This part holds a welding torch beside a robot's last axis, so that its hose runs clear of the wrist. After a torch change the wire must point to the same spot.

- It bolts flat to an insulating disc, 70 mm across, centred on the axis: four M6 threads on a 56 mm circle at 0°, and two 6 mm dowels on that circle at 22° and 202°.
- The torch's axis is parallel to the robot's and 100 mm from it, toward 90°.
- The torch has a round body of 32 mm with a 4 mm key, which faces the robot's axis and stands up to 17.8 mm from the torch's centre. Next to the body is a 48 mm collar, which seats on the bracket's face away from the disc.
- The torch must come out with one tool.
- Its own mount gives way at 6 N m, or at 100 N along the torch.
- Spatter falls on it. The wrist has little torque, so weight counts.

400 a year.

A split clamp lets the torch go with one M6 screw. The 32 mm bore opens through a 3.2 mm slit to the bracket's end, and the screw crosses it 22 mm beyond the torch's centre. The torch's collar, seated on the bracket's face, sets its depth. A 4 mm keyway fixes the torch's angle. Two reamed dowel holes fix the bracket's own, so the wire comes back to its place.

It is milled from 6061, 13 mm thick and 169 mm long, narrowing from 70 to 52 mm. Every feature but the screw's hole is cut straight through.

Two holes save weight, 26 mm in the middle of the bolt circle and 34 mm halfway out. Beside the larger one, two strips 9 mm wide remain. When the mount gives way at 6 N m, 6,000 / 507 gives 12 MPa there. The bracket therefore stays rigid, and the mount moves first.

The part in CadQuery (millimetres):

```python
"""Torch bracket."""

import math
import cadquery as cq

LEAD_IN = 0.5
PITCH = {6: 1}
CLEAR = {6: 6.6}
DRILL_POINT = 140


def both_ways(half):
    """An outline that is the same left and right, from its half with x > 0."""
    return [*half, *[(-x, y) for x, y in half[::-1]]]


BRACKET_T, TORCH_Y, TORCH_D = 13, 100, 32
BRACKET = both_ways([(35, -35), (35, 20), (26, 56), (26, TORCH_Y + 34)])
TORCH_KEY = 4
SLIT = 3.2
CLAMP_Y = TORCH_Y + 22

# The plate
bracket = (
    cq.Workplane("XY")
    .polyline(BRACKET)
    .close()
    .extrude(BRACKET_T)
    .edges("|Z and (not >Y)")
    .fillet(30)
    .edges("|Z and >Y")
    .fillet(6)
)

# Screw holes, dowel holes, lightening holes and the seat of the torch
bracket = (
    bracket.faces(">Z")
    .workplane(origin=(0, 0, 0))
    .polarArray(56 / 2, 0, 360, 4)
    .hole(CLEAR[6])
    .polarArray(56 / 2, 22, 360, 2)
    .hole(6)
    .pushPoints([(0, 0)])
    .hole(26)
    .pushPoints([(0, 56)])
    .hole(34)
    .pushPoints([(0, TORCH_Y)])
    .cskHole(TORCH_D, TORCH_D + 2 * LEAD_IN, 90)
)

# The slit and the keyway
slit = (
    cq.Workplane("XY", origin=(0, TORCH_Y, 0))
    .box(SLIT, 40, BRACKET_T, centered=(True, False, False))
)
keyway = (
    cq.Workplane("XY", origin=(0, TORCH_Y - 16, 0))
    .rect(TORCH_KEY, 8)
    .extrude(BRACKET_T)
    .edges("|Z")
    .fillet(1.6)
)

# The clamp screw: a clearance hole up to the slit, a tapped hole beyond it
clamp_hole = (
    cq.Workplane("YZ", origin=(26, CLAMP_Y, BRACKET_T / 2))
    .circle(CLEAR[6] / 2)
    .extrude(-25.5)
)
tap_depth = 17
pilot_r = (6 - PITCH[6]) / 2
pilot_depth = tap_depth + 2 * PITCH[6]
point = pilot_r / math.tan(math.radians(DRILL_POINT / 2))
clamp_tap = (
    cq.Workplane("XY", origin=(-SLIT / 2, CLAMP_Y, BRACKET_T / 2))
    .polyline([
        (0, 0),
        (0, 6 / 2),
        (-tap_depth, 6 / 2),
        (-tap_depth, pilot_r),
        (-pilot_depth, pilot_r),
        (-pilot_depth - point, 0),
    ])
    .close()
    .revolve(360, (0, 0, 0), (1, 0, 0))
)

result = bracket.cut(slit).cut(keyway).cut(clamp_hole).cut(clamp_tap)
```
